- Housing between the elbow joint of a small robot arm and the drive that rolls its forearm.
- Datum: elbow axis at mid width; x along the forearm, y left, z up.
- It swings 160° in a fork whose cheeks are 110 mm apart, from the forearm in line with the fork to folded forward.
- Elbow reducer: output face at y = -16, 38 mm pilot, six M5 on 27 mm, peak 43 N m. Its 79 mm flange lies on the right, from y = -45 to -53.
- Second bearing: 52 mm outside, from y = 44 to 51.
- Roll reducer: axis at z = 50, seated on a face at x = 65; 62 mm body, six M3 on 70 mm, peak 25 N m.
- Roll motor: 38 mm square and 56 mm long, parallel to the roll axis, 29 mm from it. It and its belt must be reachable in service.
- A fixed 10 mm pin on the left, 38 mm from the elbow axis and 25° forward of the fork's length, reaches in to y = 48 and stops the swing with 1.5 kN.
- The harness enters along the elbow axis and leaves along the roll axis.
- 1,200 a year.

Two drives cross in this housing, and one of them has to be serviced. I cast it in A356 as a box that is closed below and open above z = 50 behind x = 25, where a separate hood can cover the motor. From there to the front wall it keeps a roof about 4 mm thick, and the belt under it is reached from behind.

The front wall is 7 mm thick, for the roll reducer's threads. At 25 N m each M3 screw holds only 25 / (0.035 × 6) = 120 N. A bulkhead faced at x = 25 takes the motor's plate.

The elbow reducer drives a 6 mm web inside. Its six M5 hold 43 / (0.0135 × 6) = 530 N each. The flanks stand at ±52.8, about 2 mm clear of the fork, and the right one is opened to 82 mm so that the reducer's flange can lie inside it.

The stop is a groove in the left flank, 12 mm wide and 5.5 deep. Underneath, the housing rounds up into the front face.

The model, in CadQuery:

```python
"""Elbow. J3 is the elbow joint, J4 the roll joint.

The stop's angles are those of a pose with the forearm level and the fork leaning 30 degrees back.
"""

import math
import cadquery as cq

X, Y, Z = cq.Vector(1, 0, 0), cq.Vector(0, 1, 0), cq.Vector(0, 0, 1)
ELBOW_OFFSET = 50
LEAN = 30
J3_TRAVEL = (0, 160)
OVERRUN = 0.5
J3_RANGE = [J3_TRAVEL[0] - 90 - LEAN - OVERRUN, J3_TRAVEL[1] - 90 - LEAN + OVERRUN]
DRAFT = 1.2
STOCK = 2
INNER_STOCK = 1.5
LEAD_IN = 0.5
COVER_WALL = 2.2
SEAT_PRESS = 0.02
SLIP = 0.03
PITCH = {3: 0.5, 4: 0.7, 5: 0.8}
MARK = (1.5, 0.5)


def ring(pcd, count, start=0):
    """Points evenly round a pitch circle."""
    turns = [math.radians(start + 360 * k / count) for k in range(count)]
    return [(pcd / 2 * math.cos(a), pcd / 2 * math.sin(a)) for a in turns]


def oblong(x0, x1, y0, y1, r):
    """The corner circles of a rounded rectangle."""
    return [(x1 - r, y0 + r, r), (x1 - r, y1 - r, r), (x0 + r, y1 - r, r), (x0 + r, y0 + r, r)]


def arc_angle(chord, r):
    return 2 * math.degrees(math.asin(chord / 2 / r))


def slope(depth, angle=DRAFT):
    return depth * math.tan(math.radians(angle))


def spots(plane, points, z=0):
    return [plane.toWorldCoords((x, y, z)) for x, y in points]


REDUCERS = {
    3: dict(length=37, flange=79, out=38, out_holes=ring(27, 6)),
    4: dict(length=36, body=62, back=11, holes=ring(70, 6)),
}
MOTOR_PLATE_T = 3
FORK_PAD = 9
SUPPORT_BEARING = (40, 52, 7)
TRUNNION_SHOULDER = 11
STOP_PIN, STOP_GROOVE, STOP_DEPTH, STOP_AT = (10, 26), 12, 5.5, (38, 95)


def stop_groove(limits):
    """Radius and end angles of the groove's centre line, in the link's own frame, and its width."""
    r, angle = STOP_AT
    play = arc_angle((STOP_GROOVE - STOP_PIN[0]) / 2, r)
    return r, angle + limits[0] + play, angle + limits[1] - play, STOP_GROOVE


J3_GROOVE = stop_groove(J3_RANGE)
ARM_HALF = 62
WEB_T = 6
ELBOW_HALF, ELBOW_R, ELBOW_FRONT, ELBOW_TOP, ELBOW_EDGE = 52.8, 47, 65, 88, 21
CHIN_R = 40  # the underside rounds up into the J4 face
CHIN_AT = (ELBOW_FRONT + STOCK - CHIN_R, CHIN_R - ELBOW_R)
ELBOW_SIDE = [(0, 0, ELBOW_R), (*CHIN_AT, CHIN_R), (ELBOW_FRONT + STOCK - 10, ELBOW_TOP - 10, 10), (30, ELBOW_TOP - 80, 80), (-20, 57, 26)]
HOOD_SILL, HOOD_FRONT, HOOD_RAKE, HOOD_LEAN, BULKHEAD = 50, 57, 4, 0.7, 25
HOOD_SEAM, LIP_PLAY, HOOD_PAD, TOP_PAD_HALF = 0.8, 1.4, 9, 12  # the hood stands clear of the cast lip, on machined pads
J3_FACE, ELBOW_BEARING = REDUCERS[3]["length"] + FORK_PAD - ARM_HALF, ARM_HALF - TRUNNION_SHOULDER - SUPPORT_BEARING[2]
J3_OUT = cq.Plane((0, J3_FACE, 0), X, Y)
J4_OUT = cq.Plane((ELBOW_FRONT + REDUCERS[4]["back"], 0, ELBOW_OFFSET), Y, X)
J4_MOTOR = cq.Plane((BULKHEAD - MOTOR_PLATE_T, -28.3, 58), Y, X)
J4_SLOTS = [(55, 0), (55, 13)]
HOOD_SCREWS, HOOD_TOP_SCREW, SIDE_PLUG = [(32, 64), (43, 57)], 46, (43, -51, 10)  # the second screw takes the shipping bracket
CHIN_PLUG = (CHIN_AT[0], -24, 1 - ELBOW_R)
HOOD_SEAT = [(x, ELBOW_HALF - COVER_WALL - slope(z, HOOD_LEAN), z) for x, z in HOOD_SCREWS]
FLANK = cq.Vector(0, 1, -slope(1, HOOD_LEAN)).normalized()  # square into the right flank
CROWN = cq.Vector(0, slope(1), -1).normalized()
WASHERS = 39
# kind, diameter, depth, direction, spots
ELBOW_HOLES = {
    "mouth": ("room", REDUCERS[3]["flange"] + 3, 13, Y, [(0, -ELBOW_HALF, 0)]),
    "pilot": ("seat", REDUCERS[3]["out"], 2, Y, [(0, J3_FACE - 2, 0)]),
    "output": ("drill", 5.5, WEB_T + 1, Y, spots(J3_OUT, REDUCERS[3]["out_holes"])),
    "washers": ("room", WASHERS, 0, -Y, [(0, J3_FACE + WEB_T, 0)]),
    "tie": ("tap", 4, 10, Y, [(30, J3_FACE - 2, 6)]),
    "earth": ("tap", 4, 9, X, [(BULKHEAD, 41.5, 59)]),
    "right pads": ("room", 12, 0, Y, [(x, SLIP - y, z) for x, y, z in HOOD_SEAT]),
    "left pads": ("room", 12, 0, -Y, [(x, y - SLIP, z) for x, y, z in HOOD_SEAT]),
    "bearing": ("seat", SUPPORT_BEARING[1] - SEAT_PRESS, ELBOW_HALF - ELBOW_BEARING, -Y, [(0, ELBOW_HALF, 0)]),
    "seat": ("seat", REDUCERS[4]["body"], REDUCERS[4]["length"] - REDUCERS[4]["back"] + 1, -X, [(ELBOW_FRONT, 0, ELBOW_OFFSET)]),
    "reducer": ("tap", 3, 8, -X, spots(J4_OUT, REDUCERS[4]["holes"], -REDUCERS[4]["back"])),
    "motor": ("tap", 4, 9, X, spots(J4_MOTOR, J4_SLOTS, MOTOR_PLATE_T)),
    "right hood": ("tap", 4, 7, FLANK, [(x, -y, z) for x, y, z in HOOD_SEAT]),
    "left hood": ("tap", 4, 7, cq.Vector(0, -FLANK.y, FLANK.z), HOOD_SEAT),
    "top hood": ("tap", 5, 7, CROWN, [(HOOD_TOP_SCREW, -7, ELBOW_TOP - COVER_WALL + slope(ELBOW_HALF - 7))]),
    "plug seat": ("room", 12, 0, Y, [SIDE_PLUG]),
    "right plug": ("tap", 4, 8, Y, [SIDE_PLUG]),
    "chin plug seat": ("room", 12, 0, Z, [CHIN_PLUG]),
    "chin plug": ("tap", 4, 8, Z, [CHIN_PLUG]),
    "zero mark": ("drill", *MARK, -X, [(ELBOW_FRONT, 0, 2)]),
}


def tangents(circles, grow=0):
    """A taut line, anticlockwise round circles (x, y, r). Gives start, middle and end of each arc."""
    pairs = zip(circles, circles[1:] + circles[:1])
    normals = [math.atan2(b[1] - a[1], b[0] - a[0]) - math.acos((a[2] - b[2]) / math.dist(a[:2], b[:2])) for a, b in pairs]
    arcs = []
    for k, (x, y, r) in enumerate(circles):
        sweep = (normals[k] - normals[k - 1]) % math.tau
        turns = [normals[k - 1] + sweep * part for part in (0, 0.5, 1)]
        arcs.append([(x + (r + grow) * math.cos(a), y + (r + grow) * math.sin(a)) for a in turns])
    return arcs


def outline(work, circles, grow=0, square=None):
    """Draws the taut line on a workplane; the arc numbered square becomes a sharp corner."""
    arcs = tangents(circles, grow)
    work = work.moveTo(*arcs[-1][2])
    for k, (start, middle, end) in enumerate(arcs):
        if k == square:
            work = work.lineTo(start[0], end[1])
        else:
            work = work.lineTo(*start).threePointArc(middle, end)
    return work.close()


def drafted(circles, grow, depth, square=None):
    """A side outline drawn out from y = 0 to y = -depth, with draft."""
    base = outline(cq.Workplane("XZ"), circles, grow, square)
    return outline(base.workplane(offset=depth), circles, grow - slope(depth), square).loft(ruled=True)


def slab(circles, half):
    """A side outline drawn out to y = +-half, with draft from the parting on y = 0."""
    return drafted(circles, slope(half), half).mirror("XZ", union=True)


def turned(profile):
    """A solid of revolution about z from its corners (diameter, z)."""
    points = [(d / 2, z) for d, z in profile]
    return cq.Workplane("XZ").polyline(points).close().revolve(360, (0, 0, 0), (0, 1, 0))


def block(x0, x1, y0, y1, z0, z1):
    return cq.Workplane("XY", origin=(x0, y0, z0)).box(x1 - x0, y1 - y0, z1 - z0, centered=False)


def rod(d, start, along, length):
    return cq.Workplane(cq.Plane(start, normal=along)).circle(d / 2).extrude(length)


def groove(work, r, start, end, width):
    """The outline of a stop's groove round the origin."""

    def at(radius, angle):
        return radius * math.cos(math.radians(angle)), radius * math.sin(math.radians(angle))

    inner, outer, middle = r - width / 2, r + width / 2, (start + end) / 2
    return (
        work.moveTo(*at(outer, start))
        .threePointArc(at(outer, middle), at(outer, end))
        .tangentArcPoint(at(inner, end), relative=False)
        .threePointArc(at(inner, middle), at(inner, start))
        .tangentArcPoint(at(outer, start), relative=False)
        .close()
    )


def machine(part, rows):
    """Cuts rows of holes into the part."""
    for kind, d, depth, along, places in rows:
        if kind == "seat":
            profile = [(d + 2 * LEAD_IN + 1.2, 0.6), (d, -LEAD_IN), (d, -depth), (0, -depth)]
        elif kind == "room":
            profile = [(d, STOCK + 1), (d, -depth), (0, -depth)]
        elif kind == "tap":
            # the drill's full diameter goes deeper than the thread
            core, deep = round(d - PITCH[d] + 0.01, 1), depth + 2 * PITCH[d]
            profile = [(d, 1), (d, -depth), (core, -depth), (core, -deep), (0, -deep - slope(core / 2, 31))]
        else:
            profile = [(d, 1), (d, -depth), (0, -depth - slope(d / 2, 31))]
        cutter = turned([(0, profile[0][1]), *profile]).val()
        cutters = [cutter.moved(cq.Location(cq.Plane(at, normal=-along))) for at in places]
        part = part.cut(cq.Workplane("XY").newObject(cutters))
    return part


def elbow_form(inset=0):
    """Housing and hood as one. The flanks lean in, so that the hood leaves its mould."""
    flank = cq.Plane((0, inset - ELBOW_HALF, 0), (1, 0, 0), (0, 1, -slope(1, HOOD_LEAN)))
    return (
        drafted(ELBOW_SIDE, slope(ELBOW_HALF) - inset, ELBOW_HALF + 5, square=2)  # square at the top of the J4 face
        .intersect(cq.Workplane(flank).rect(300, 300).extrude(100))
        .faces("<Y")
        .edges()
        .fillet(ELBOW_EDGE - inset)
        .mirror("XZ", union=True)
    )


def hood_zone(seam=0):
    """Above the sill and behind the hood's front edge, which leans so that the mould's halves shut on a slope."""
    low, high = HOOD_SILL - seam, 130
    front = [(HOOD_FRONT + seam + slope(z - HOOD_SILL, HOOD_RAKE), z) for z in (low, high)]
    return cq.Workplane("XZ").polyline([(-100, low), *front, (-100, high)]).close().extrude(100, both=True)


def elbow_skin():
    lip = elbow_form(COVER_WALL + LIP_PLAY).intersect(block(BULKHEAD - STOCK, HOOD_FRONT + 5, -70, 70, HOOD_SILL - 5, 120))
    skin = elbow_form().cut(hood_zone(HOOD_SEAM)).union(lip)
    for x, y, z in HOOD_SEAT:
        skin = skin.union(rod(HOOD_PAD, (x, -y - INNER_STOCK, z), Y, 2 * (y + INNER_STOCK)))
    return skin.union(slab(oblong(HOOD_TOP_SCREW - 5, HOOD_TOP_SCREW + 5, ELBOW_TOP - 8, ELBOW_TOP + 0.2, 1), TOP_PAD_HALF))


def elbow_room():
    """The room, less the output web, the bosses of bearing and stop and the motor's bulkhead."""
    wide = (
        block(-70, BULKHEAD - STOCK, -70, 70, -70, 120)
        .union(block(0, BULKHEAD + LIP_PLAY, -70, 70, -70, HOOD_SILL + 1))
        .union(block(BULKHEAD - STOCK, ELBOW_FRONT - 7, -70, 70, -70, HOOD_SILL - 4.5))
    )
    narrow = block(BULKHEAD - STOCK, ELBOW_FRONT - 7, -70, 70, -70, 120)
    return (
        elbow_form(3.5)
        .intersect(wide)
        .union(elbow_form(7.5).intersect(narrow))
        .cut(block(-70, 70, J3_FACE - 2, J3_FACE + WEB_T, -70, 23))
        .cut(rod(SUPPORT_BEARING[1] + 10, (0, ELBOW_BEARING - 3, 0), Y, 20))
        .cut(rod(96, (0, ELBOW_HALF - STOP_DEPTH - 3.5, 0), Y, 20))
        .cut(rod(WASHERS + 5, (0, J3_FACE + WEB_T, 0), Y, INNER_STOCK))
        .cut(rod(16, SIDE_PLUG, Y, 6))
        .cut(rod(16, CHIN_PLUG, Z, 6))
        .cut(block(BULKHEAD - STOCK, BULKHEAD + 7, 20, 70, HOOD_SILL + 2, 120))
    )


def elbow_casting():
    return (
        elbow_skin()
        .cut(elbow_room())
        .cut(rod(REDUCERS[3]["flange"] - 2, (0, -ELBOW_HALF - 5, 0), Y, 17))
        .cut(rod(SUPPORT_BEARING[1] - 2 * STOCK, (0, ELBOW_HALF + 5, 0), -Y, 20))
        .cut(rod(REDUCERS[4]["body"] - 2 * STOCK, (ELBOW_FRONT + 5, 0, ELBOW_OFFSET), -X, 13))
    )


top_pad = block(HOOD_TOP_SCREW - 6, HOOD_TOP_SCREW + 6, -20, 20, ELBOW_TOP - 5, 120).cut(elbow_form(COVER_WALL))
stop = groove(cq.Workplane("XZ", origin=(0, ELBOW_HALF - STOP_DEPTH, 0)), *J3_GROOVE).extrude(-STOP_DEPTH - 2)
part = (
    elbow_casting()
    .cut(block(ELBOW_FRONT, 120, -70, 70, -70, 120))
    .cut(block(BULKHEAD - 5, BULKHEAD, -70, 70, HOOD_SILL, 120))
    .cut(top_pad)
    .cut(stop)
)

result = machine(part, ELBOW_HOLES.values())
```
